Under the motor of a small servo lies its circuit board, and the metal can must not touch the tracks. The two faces are only 0.1 mm apart. Taking the motor's axis as datum, its rear face is 17 mm across. From it stand a bearing boss 4 mm across and two solder tags, 1.2 mm wide and 0.3 mm thick, at 4.2 mm to either side; all three pass on into holes in the board. At right angles to the line of the tags, the board ends 5.8 mm from the axis on one side. Along that line it ends 8 mm from the axis on both sides. The supply is 6 V, and the can grows warm when the steering jams. The separator is fitted to the board before the motor's tags are soldered. One goes in each of 100,000 servos a year.

At 6 V almost any unbroken film insulates; the 0.1 mm gap is what decides. Self-adhesive PET of that thickness fills it, stays on the board during assembly and can be die cut from a roll.

The outline is an 18 mm circle, 0.5 mm past the can's edge; a 16 mm one would leave a rim of board up to 0.5 mm wide bare under the can. One side is cut straight at 5.6 mm from the axis, so the film stops 0.2 mm short of the board's edge and cannot be lifted there. Along the line of the tags the full circle would stand 1 mm out over the board's edges, where it could be lifted, so these two sides are cut straight as well, at 7.8 mm from the axis.

One slot, 10 x 4.6 mm, lets both tags and the bearing boss through. It leaves 0.3 mm beside the boss and more than 0.5 mm beyond each tag. Three separate holes would leave narrow bridges between them that tear or fold when the film is laid.

The film does not cover all of the board under the can. The slot bares it round the tags, where solder that rises 0.1 mm out of a hole touches the can, and a strip 0.2 mm wide lies bare along the board's edge at each of the three straight sides. The board's designer is asked to keep the upper face free of copper inside the slot and along these strips, with 0.3 mm more under the film for its placing, so 0.5 mm in from the edges. The tag holes are to be unplated and soldered on the underside only. Tracks may run out under the film's round side, but parts on the upper face must stay 9.3 mm from the axis, so that the film lies flat.

The part in CadQuery (millimetres):

```python
"""Insulating film."""

import cadquery as cq

CASE_L = 40.5
CASE_W = 20.2
RIM = 1  # wall of the servo's case at its rim
ROOM_W = CASE_W - 2 * RIM
SPIGOT_PLAY = 0.2  # of the bottom cover's lip between the case's walls
MOTOR_PINION, WHEEL_1 = (0.3, 10), (0.3, 50)  # module, teeth
PINION_3, OUTPUT_WHEEL = (0.4, 16), (0.4, 38)


def pitch_d(gear):
    module, teeth = gear
    return module * teeth


OUTPUT_FROM_END = 9
OUTPUT_X = OUTPUT_FROM_END - CASE_L / 2
MIDDLE_X = OUTPUT_X + (pitch_d(PINION_3) + pitch_d(OUTPUT_WHEEL)) / 2
MOTOR_X = MIDDLE_X + (pitch_d(MOTOR_PINION) + pitch_d(WHEEL_1)) / 2
FLOOR_T = 0.9
NOTCH = 4.8
LIP_T = 0.8
BAY = (CASE_L - 2 * (NOTCH + FLOOR_T), ROOM_W - SPIGOT_PLAY - 2 * LIP_T)  # the board's room in the bottom cover, without its narrower ends: length, width
FILM_T = 0.1
BOARD_PLAY = 0.4
FILM_D = 18  # reaches 0.5 past the edge of the motor's can
FILM_SLOT = (10, 4.6)

film = (
    cq.Workplane("XY")
    .circle(FILM_D / 2)
    .slot2D(*FILM_SLOT, angle=90)
    .extrude(FILM_T)
    .intersect(
        cq.Workplane("XY").rect(2 * FILM_D, BAY[1] - 2 * BOARD_PLAY).extrude(FILM_T)  # stops short of the board's long edges
    )
    .cut(
        cq.Workplane("XY", origin=(BAY[0] / 2 - BOARD_PLAY - MOTOR_X, 0, 0))
        .box(FILM_D, FILM_D, FILM_T, centered=(False, True, False))
    )
)

result = film
```
